Water enters a cannon's mist ring through one threaded inlet in the ring's outer jacket. The jacket is too thin for the thread, so it needs a boss. Radii are from the cannon's axis.

- Jacket: stainless steel, inside at 320 mm, outside at 324.
- The inlet elbow has an M30 x 1.5 thread, 16 mm long, and points straight outward.
- The finished ring, with its boss, is pushed into the barrel through a round opening of 336 mm radius.
- Inside, the nozzle bands reach out to 290 mm, and water must flow freely past the boss.
- 10 bar, 14 at most; the hose tugs at the elbow.

40 are needed a year.

The opening decides the height. With its top at 334 mm and a diameter of 46, the boss's edge reaches 334.7 mm from the axis, so it passes the 336 mm opening with 1.3 mm to spare.

The thread needs 16 mm, and I make the boss 18 mm long. It therefore starts at 316 mm, 4 mm inside the jacket. That leaves 26 mm to the nozzle bands for the water, and an edge on both sides of the sheet for welding.

It is a plain turned ring of 304, the jacket's own steel, with an M30 thread right through. The wall of 8 mm takes the elbow's tugging and the heat of the weld. Both outer edges have 1 mm chamfers.

The part in CadQuery (millimetres):

```python
"""Mist boss. z = 0 is its inner end, 316 mm from the cannon's axis, and z points outward."""

import cadquery as cq

MIST_BOSS = (46, 316, 334)
MIST_THREAD = 30

result = (
    cq.Workplane("XY")
    .circle(MIST_BOSS[0] / 2)
    .extrude(MIST_BOSS[2] - MIST_BOSS[1])
    .faces("<Z or >Z")
    .edges()
    .chamfer(1)
    .faces(">Z")
    .workplane()
    .hole(MIST_THREAD)
)
```
